Players of this resonator guitar lean the picking hand over the bridge, which must stay free to vibrate. Design what carries the hand. Datum: the crown of the domed brass cover, on the bridge's axis.
- The cover's outer face has a radius of 1,075 mm, with a 66 mm opening in the middle. Its sound holes begin at radius 67.5 and must stay open.
- Through the opening stands a saddle, 59 mm long across the guitar. Saddle and strings reach 15 mm above the datum.
- Six strings, 55 mm across in all, run lengthwise over it.
- Load: 150 N downward from the palm.
- Nothing may touch saddle or strings, and no edge may hurt the hand.
- Sweat; 2,000 a year.

The load has to go round the saddle into the cover, so the rest is a small bridge with a foot at each end. It is 1.5 mm brass C260, drawn from a laser blank as a shallow box and then trimmed. Brass lets the feet be soldered to the cover. Bare, it would tarnish in sweat and mark the hand, so rest and cover are nickel-plated after soldering.

The roof is 79 mm long and bulges from 28 mm wide at its ends to 39 mm in the middle. Its outer face is 22 mm up, which leaves about 5.5 mm over the saddle. Along both sides the walls are trimmed to a 4.5 mm skirt: it stiffens the roof, and the strings pass about 3 mm below it.

The end walls slope 8 degrees for drawing and land outside the cover's opening. The feet follow the dome and cover 107 x 34 mm overall, which keeps them inside the sound holes. The top edge is rounded at R3.5 for the palm. Trimming leaves the edges of skirt, end walls and feet square, and they could cut a hand that slips over the side. So they are rounded to about R0.5 with a file and an abrasive wheel before the rest is soldered on, while both sides of the skirt can be reached. On the feet only the upper edge needs it, as the lower one is soldered down. The model leaves this rounding to a note.

The model, in FreeCAD:

```python
"""Hand rest."""

import FreeCAD as App
import Part
from FreeCAD import Vector
from math import atan2, cos, radians, sin, sqrt, tan

DOME_R = 122.5
DOME_RISE = 7
DOME_SPHERE = (DOME_R**2 + DOME_RISE**2) / (2 * DOME_RISE)
REST_L, REST_W, REST_END_W, REST_DRAFT = 79, 39, 28, 8
REST_T, REST_H, REST_SKIRT = 1.5, 22, 4.5
FEET_L, FEET_W = 107, 34


def centred_box(length, width, height):
    return Part.makeBox(length, width, height, Vector(-length / 2, -width / 2, -height / 2))


def rest_plan(grow, z):
    x, y = REST_L / 2 + grow, REST_END_W / 2 + grow
    bulge = REST_W / 2 + grow
    r = 4.5 + grow

    # radius and centre of the bulging side
    side_r = (x**2 + (bulge - y) ** 2) / (2 * (bulge - y))
    side_y = bulge - side_r

    # centre of the corner round, its end on the side and its middle
    cx = x - r
    cy = side_y + sqrt((side_r - r) ** 2 - cx**2)
    tx = cx * side_r / (side_r - r)
    ty = side_y + (cy - side_y) * side_r / (side_r - r)
    a = atan2(ty - cy, tx - cx) / 2
    mx, my = cx + r * cos(a), cy + r * sin(a)

    def line(*points):
        return Part.LineSegment(*[Vector(px, py, z) for px, py in points]).toShape()

    def arc(*points):
        return Part.Arc(*[Vector(px, py, z) for px, py in points]).toShape()

    return Part.Wire([
        line((x, -cy), (x, cy)),
        arc((x, cy), (mx, my), (tx, ty)),
        arc((tx, ty), (0, bulge), (-tx, ty)),
        arc((-tx, ty), (-mx, my), (-x, cy)),
        line((-x, cy), (-x, -cy)),
        arc((-x, -cy), (-mx, -my), (-tx, -ty)),
        arc((-tx, -ty), (0, -bulge), (tx, -ty)),
        arc((tx, -ty), (mx, -my), (x, -cy)),
    ])


def rest_form(inset):
    """All that lies under the hand rest's outer (inset 0) or inner face."""
    levels = [
        rest_plan((REST_H - z) * tan(radians(REST_DRAFT)) - inset, z)
        for z in (-5, REST_H - inset)
    ]
    # the feet follow the cover's dome
    dome = Part.makeSphere(DOME_SPHERE + REST_T - inset)
    dome.rotate(Vector(0, 0, 0), Vector(0, 1, 0), 90)
    dome.translate(Vector(0, 0, -DOME_SPHERE))

    body = Part.makeLoft(levels, True, True)
    form = centred_box(FEET_L + 50, FEET_W + 70, 20).common(dome).fuse(body)

    top_face = max(form.Faces, key=lambda f: f.CenterOfMass.z)
    form = form.makeFillet(3.5 - inset, top_face.Edges)

    foot = App.BoundBox(-50, -30, -3, 50, 30, 3)
    return form.makeFillet(1.6 + inset, [e for e in form.Edges if foot.isInside(e.CenterOfMass)])


outer, inner = rest_form(0), rest_form(REST_T)
top = Part.Face(rest_plan(1.2, -2 * REST_H)).extrude(Vector(0, 0, 4 * REST_H))
outline = centred_box(FEET_L, FEET_W, 4 * REST_H)
outline = outline.makeFillet(7.5, [e for e in outline.Edges if e.BoundBox.ZLength > 1])
outline = outline.fuse(top)

# the strings pass under the skirt
right = [(REST_L / 2 - 2 * REST_T + (REST_H - z) * tan(radians(REST_DRAFT)), z) for z in (-5, REST_H - REST_SKIRT)]
section = [Vector(x, -REST_W, z) for x, z in right + [(-x, z) for x, z in right[::-1]]]
arch = Part.Face(Part.makePolygon(section + section[:1])).extrude(Vector(0, 2 * REST_W, 0))
arch = arch.makeFillet(
    3,
    [e for e in arch.Edges if e.BoundBox.YLength > 1 and e.CenterOfMass.z > REST_H - REST_SKIRT - 0.1],
)

# trimmed edges are modelled square; file and wheel round them to about R0.5 before soldering
rest = outer.cut(inner).common(outline).cut(arch).removeSplitter()

result = rest
Part.show(result)
```
